- Needed: 50,000 a year, to close the underside of a micro servo over its circuit board and clamp the lead's grommet.
- Datum: body centre; y along the body, z up.
- Case above: 12 × 22.9 mm, seam at z = 4.2. Two tongues hang 0.6 mm below the seam, 6.72 mm wide, outer ends at y = ±10.54.
- Board: 9.5 mm wide, y = -7.25 to 9.1, its two +y corners cut off by 1.4 mm at 45°, underside z = 1.9; soldered pins reach z = 1.5. Nothing may touch it.
- Motor: 10 mm round, axis upright at y = -5.75, with flats at y = -9.75 and -1.75; it hangs into the cover down to z = 2.8.
- Grommet: rubber neck 5.4 wide × 2.8 mm high, through the +y end, centred on z = 3.3. It must be squeezed to 2.5 mm; the case gives the upper edge at z = 4.55. Its ears start 0.91 mm inside the outer face.
- Screws: four, 1.2 mm, at (±4.7, ±10.15), driven from below; heads 2.4 mm across and 1 mm high.
- Room below: down to z = -2.6.
- Dry use, vibration, hard landings.

This is a shallow tray with posts, and PA6-GF30 moulds it in one straight pull, parted at the rim. The grommet's notch opens at the rim too, so it needs no slide.

The floor is 0.8 mm thick with its inside at z = 1.1, which leaves 0.4 mm under the longest pins. Side and end walls are 0.85 mm at the seam, thin enough for the grommet's ears to sit behind. At the motor's lower end the side walls clear it by 0.14 mm each.

Each screw runs in a 1.3 mm hole through a corner post that reaches the seam, so clamping goes straight into the case and does not bend the walls. The heads sit in corner recesses at z = 1.0. They stand 0.3 mm below the cover, and the floor behind each recess is stepped up to keep its 0.8 mm. At the +y end these steps, at z = 1.8, lie only 0.1 mm under the board, the tightest gap round it. That is too little: a 0.8 mm board may be 0.08 mm over, and 0.02 mm more on the motor's length brings it down onto the steps. These two steps must be lowered to z = 1.6, which gives 0.3 mm under the board and leaves 0.6 mm of floor; the screw heads press on the posts, not on this floor.

The notch's floor is at z = 2.05, which with the case's edge at 4.55 squeezes the neck to 2.5 mm. The rim has a 0.15 mm lead-in for the tongues.

The model, in CadQuery:

```python
"""Bottom cover."""

import math

import cadquery as cq

LENGTH = 22.9
WIDTH = 12
BASE_Z = 0.3
HEAD_SEAT_Z = 1.0
LOW_SEAM_Z = 4.2
WALL = 0.8
INNER_DRAFT = 0.5
LEAD_IN, INNER_R = 0.15, 0.25
MOTOR_LENGTH = 12
SCREW_X = 4.7
SCREW_Y = 10.15
SCREW_HOLE_D = 1.3
SCREW_PLACES = [(i * SCREW_X, j * SCREW_Y) for j in (-1, 1) for i in (-1, 1)]
MOTOR_SEAT_Z = 14.8
EDGE_R = 0.2
FILM = 0.1
BASE_DRAFT, BASE_CORNER_R, RECESS, RECESS_R = 0.5, 0.5, 3.1, 1.4
BASE_ROOM_WIDTH, BASE_ROOM_LENGTH, POST_R = 10.3, 21.2, 1.28
BOARD_TOP_Z = MOTOR_SEAT_Z - MOTOR_LENGTH - FILM
CORE_D = 1.2
LEAD_Z = BOARD_TOP_Z + CORE_D / 2
NECK_WIDTH, NECK_HEIGHT, NECK_SQUEEZE = 5.4, 2.8, 0.3
NOTCH_HEIGHT = NECK_HEIGHT - NECK_SQUEEZE


def corner_blocks(width, length, radius, bottom, top):
    """Four upright blocks with rounded corners, centred on the corners of the cover."""
    return (
        cq.Workplane("XY", origin=(0, 0, bottom))
        .rarray(WIDTH, LENGTH, 2, 2)
        .rect(width, length)
        .extrude(top - bottom)
        .edges("|Z")
        .fillet(radius)
    )


def bottom_cover_outside():
    """The bottom cover before it is hollowed, with the four corner recesses for the screw heads."""
    outline = cq.Sketch().rect(WIDTH, LENGTH).vertices().fillet(BASE_CORNER_R)
    return (
        cq.Workplane("XY", origin=(0, 0, LOW_SEAM_Z))
        .placeSketch(outline)
        .extrude(BASE_Z - LOW_SEAM_Z, taper=BASE_DRAFT)
        .faces("<Z")
        .edges()
        .fillet(EDGE_R)
        .cut(corner_blocks(2 * RECESS, 2 * RECESS, RECESS_R, BASE_Z, HEAD_SEAT_Z))
    )


floor_z = BASE_Z + WALL
inset = (LOW_SEAM_Z - floor_z) * math.tan(math.radians(INNER_DRAFT))
room = (
    cq.Workplane("XY", origin=(0, 0, LOW_SEAM_Z))
    .rect(BASE_ROOM_WIDTH, BASE_ROOM_LENGTH)
    .workplane(offset=floor_z - LOW_SEAM_Z)
    .rect(BASE_ROOM_WIDTH - 2 * inset, BASE_ROOM_LENGTH - 2 * inset)
    .loft(ruled=True)
)
# Posts round the screws
room = room.cut(
    corner_blocks(
        WIDTH - 2 * (SCREW_X - POST_R), LENGTH - 2 * (SCREW_Y - POST_R), POST_R, floor_z, LOW_SEAM_Z
    )
)
# The backs of the recesses
room = room.cut(
    corner_blocks(
        2 * (RECESS + WALL), 2 * (RECESS + WALL), RECESS_R + WALL, floor_z, HEAD_SEAT_Z + WALL
    )
)
room = room.faces("<Z").edges().fillet(INNER_R)

cover = bottom_cover_outside().cut(room)
rim = cover.faces(">Z").val().innerWires()[0]
cover = cover.newObject(rim.Edges()).chamfer(LEAD_IN)

# notch for the grommet, with its lead-in
x, z = NECK_WIDTH / 2, LEAD_Z - NOTCH_HEIGHT / 2
half = [(x, z), (x, LOW_SEAM_Z - 2 * LEAD_IN), (x + LEAD_IN, LOW_SEAM_Z)]
notch = (
    cq.Workplane("XZ", origin=(0, LENGTH / 2, 0))
    .polyline(half + [(-u, v) for u, v in reversed(half)])
    .close()
    .extrude(2 * WALL)
)
cover = cover.cut(notch)

result = (
    cover.faces(">Z")
    .workplane(origin=(0, 0, LOW_SEAM_Z))
    .pushPoints(SCREW_PLACES)
    .hole(SCREW_HOLE_D)
)
```
